A robotic mower's shell has a large oval opening round its lid and stop button. This trim piece finishes the opening and hides the shell's raw edge. We need 20,000 a year.

Datum: lawn under the axle's middle; x right, y forward, z up, mm.

- Visible edge of the opening, right half, smooth: (0, -51), (28, -45), (54, -25), (69, 12), (89, 48), (98, 107), (94, 172), (78, 238), (48, 292), (0, 316). It belongs to a panel lying 0.4 above the shell's surface; the shell itself is cut back 5 further out.
- That surface lies at about z 208 at the tail, 204 at the sides and 191 at the front.
- Fixing faces under the shell: z 186 at (±112, 66) and (±109, 190), for 3.9 screws from below.
- Beneath lies the edge of a fixed console, its top at z 172, reaching to y 306. The liner moves with the shell, 5 mm in any level direction, and mustn't touch it.
- Sun and rain; no paint.

It is a visible ring in full sun, so it is moulded in ASA with the colour in the plastic.

The section is a leaning band. Its rim tucks 2.7 mm under the panel's edge, which covers the joint and the shell's cut behind it. From there the band runs 10 mm inward and 17 mm down. The lean releases it from the mould and shows a dark slope instead of a gap.

The depth is set at the front, where the surface is lowest: 191 - 17 = 174, about 2 mm above the console. A band 3 mm deeper would rub there when the shell is pushed back.

Four legs, about 12 mm wide, come down from the rim to flat feet at the fixing faces. The feet are 2.4 mm thick with 4.4 mm holes, and the screws enter from below, out of sight.

CAD program (FreeCAD, mm):

```python
"""Liner."""

import math
import FreeCAD as App
import Part
from FreeCAD import Vector

THIN = 2.4
CLEAR = 4.4
STATIONS = [
    ((0, -159), (0, -157, 169), (0, -114, 203), (0, -76, 206), (0, -30, 209)),
    ((56, -157), (55, -154, 169), (42, -111, 202), (35, -72, 206), (20, -26, 209)),
    ((108, -147), (105, -145, 169), (75, -104, 200), (61, -65, 205), (34, -16, 209)),
    ((146, -135), (138, -133, 170), (103, -95, 199), (82, -58, 204), (42, -8, 209)),
    ((176, -123), (161, -118, 172), (123, -79, 197), (96, -51, 203), (47, 0, 209)),
    ((189, -106), (177, -94, 189), (134, -59, 205), (93, -35, 205), (50, 8, 209)),
    ((190, -52), (185, -48, 209), (143, -28, 212), (92, -14, 207), (53, 16, 209)),
    ((190, 5), (186, 5, 216), (148, 10, 216), (95, 14, 208), (58, 30, 208)),
    ((190, 70), (185, 70, 208), (151, 52, 214), (106, 52, 206), (66, 58, 207)),
    ((189, 124), (184, 123, 192), (151, 82, 209), (114, 81, 204), (71, 84, 206)),
    ((185, 165), (181, 163, 176), (150, 106, 203), (118, 105, 202.5), (74, 104, 205)),
    ((181, 178), (177, 176, 169), (148, 115, 200), (118, 114, 202), (75, 113, 205)),
    ((171, 231), (168, 229, 165), (142, 171, 199), (111, 168, 202), (72, 165, 204)),
    ((153, 293), (150, 291, 162), (131, 231, 196), (99, 227, 199), (58, 222, 201)),
    ((117, 348), (115, 346, 161), (111, 287, 190), (80, 276, 194), (40, 262, 197)),
    ((59, 384), (58, 382, 160), (64, 340, 187), (45, 316, 191), (20, 285, 194)),
    ((0, 396), (0, 394, 159), (0, 361, 186), (0, 331, 190), (0, 293, 193)),
]
CREASES = (4, 10, 11)  # the stations at which a fender begins, turns into its front flank, and ends
OPENING_TAIL = [(0, -51), (28, -45), (54, -25), (69, 12)]
OPENING = [(69, 12), (89, 48), (98, 107), (94, 172), (78, 238), (48, 292), (0, 316)]
LINER_IN, LINER_DOWN = 10, 17
LINER_SCREWS = [(112, 66, 78), (109, 190, 99)]  # x, y, and the heading of the liner's rim there
WELL_Z = 186


def whole(half):
    """A symmetric outline, anticlockwise, from its right half."""
    return [*half, *[(-p[0], *p[1:]) for p in half[::-1] if p[0]]]


def moved_in(points, inset):
    """Each corner of an anticlockwise outline, moved so that its sides move in by inset."""
    flat, out = [Vector(p[0], p[1], 0) for p in points], []
    for a, b, c in zip(flat[-1:] + flat[:-1], flat, flat[1:] + flat[:1]):
        m, n = [Vector(-d.y, d.x, 0).normalize() for d in (b - a, c - b)]
        q = b + (m + n) * (inset / (1 + m.dot(n)))
        out.append((q.x, q.y))
    return out


def spaced(points):
    """Spline parameters by the distances between points."""
    parameters = [0.0]
    for a, b in zip(points, points[1:]):
        parameters.append(parameters[-1] + math.dist(a[:2], b[:2]))
    return parameters


def spline_ring(points, guide, runs):
    """A closed wire of one spline per run of points, spaced as the guide's points are."""
    edges = []
    for run in runs:
        curve = Part.BSplineCurve()
        curve.interpolate(Points=[Vector(*points[k]) for k in run], Parameters=spaced([guide[k] for k in run]))
        edges.append(curve.toShape())
    return Part.Wire(edges)


def sewn(bands):
    """A solid from bands, each lofted through its rings."""
    skin = Part.makeCompound([f for rings in bands for f in Part.makeLoft(rings, False, True).Faces])
    skin.sewShape()
    return Part.makeSolid(skin.Shells[0])


def shell_line(column):
    """One of the shell's five lines, all round."""
    return whole([s[column] for s in STATIONS])


def shell_ring(points):
    """Tail, fenders and nose: curves that meet in creases."""
    guide, count = shell_line(1), len(points)
    corners = [-CREASES[0], *CREASES, *[count - k for k in CREASES[::-1]]]
    runs = [[k % count for k in range(a, b + 1)] for a, b in zip(corners, corners[1:])]
    return spline_ring(points, guide, runs)


def top_rings():
    """Panel edge, fender valley and deck."""
    return [shell_ring(shell_line(column)) for column in (2, 3, 4)]


def opening_points():
    return whole(OPENING_TAIL + OPENING[1:])


def opening_ring(inset, heights):
    """The top opening: an arc round the stop button and an oval round the lid."""
    plan, tail = opening_points(), len(OPENING_TAIL) - 1
    points = [(x, y, z) for (x, y), z in zip(moved_in(plan, inset), heights)]
    runs = [range(-tail, tail + 1), range(tail, len(plan) - tail + 1)]
    return spline_ring(points, plan, runs)


shell_top = Part.makeLoft(top_rings(), False, False, False, 8)


def shell_height(x, y):
    upright = Part.Line(Vector(abs(x), y, 0), Vector(abs(x), y, 1))
    return max(p.Z for f in shell_top.Faces for p in upright.intersectCS(f.Surface)[0])


opening_heights = [shell_height(*p) for p in opening_points()]


def liner_ring(inset, drop):
    return opening_ring(inset, [z - drop for z in opening_heights])


def liner_tabs():
    """Each tab's place, and how far and how high the liner's rim lies from it: the tab's hole is the origin, and x points away from the liner."""
    ring, tabs = liner_ring(-2.7, 0.2), []
    for x, y, heading in LINER_SCREWS:
        for side in (1, -1):
            angle = heading - 90 if side > 0 else 270 - heading
            place = App.Placement(Vector(side * x, y, WELL_Z), App.Rotation(Vector(0, 0, 1), angle))
            rim = ring.distToShape(Part.Vertex(place.Base))[1][0][0] - place.Base
            tabs.append((place, math.hypot(rim.x, rim.y), rim.z))
    return tabs


def leaning(low, high):
    """A plate between two rectangles (x0, x1, half width, z)."""
    wires = []
    for x0, x1, w, z in (low, high):
        corners = [Vector(x1, -w, z), Vector(x1, w, z), Vector(x0, w, z), Vector(x0, -w, z)]
        wires.append(Part.makePolygon(corners + corners[:1]))
    return Part.makeLoft(wires, True, True)


section = [(0.3, 0.2), (-2.7, 0.2), (-2.7, 2.8), (LINER_IN - 2.4, LINER_DOWN), (LINER_IN, LINER_DOWN), (LINER_IN, LINER_DOWN - 1.2)]
rings = [liner_ring(*corner) for corner in section]
liner = sewn([[a, b] for a, b in zip(rings, rings[1:] + rings[:1])])
tabs = []
for place, reach, high in liner_tabs():
    leg = leaning((-reach - 1, -reach + 1.7, 5.7, -THIN), (-reach - 1.8, -reach + 0.9, 6, high - 0.8))
    foot = Part.makeBox(reach + 6, 11, THIN, Vector(-reach, -5.5, -THIN))
    foot = foot.makeFillet(5, [e for e in foot.Edges if abs(e.CenterOfMass.x - 6) < 1e-6 and abs(e.Length - THIN) < 1e-6])
    tab = leg.fuse(foot).cut(Part.makeCylinder(CLEAR / 2, 5, Vector(0, 0, -4))).removeSplitter()
    tabs.append(tab.transformed(place.toMatrix()))

result = liner.multiFuse(tabs).removeSplitter()
Part.show(result)
```
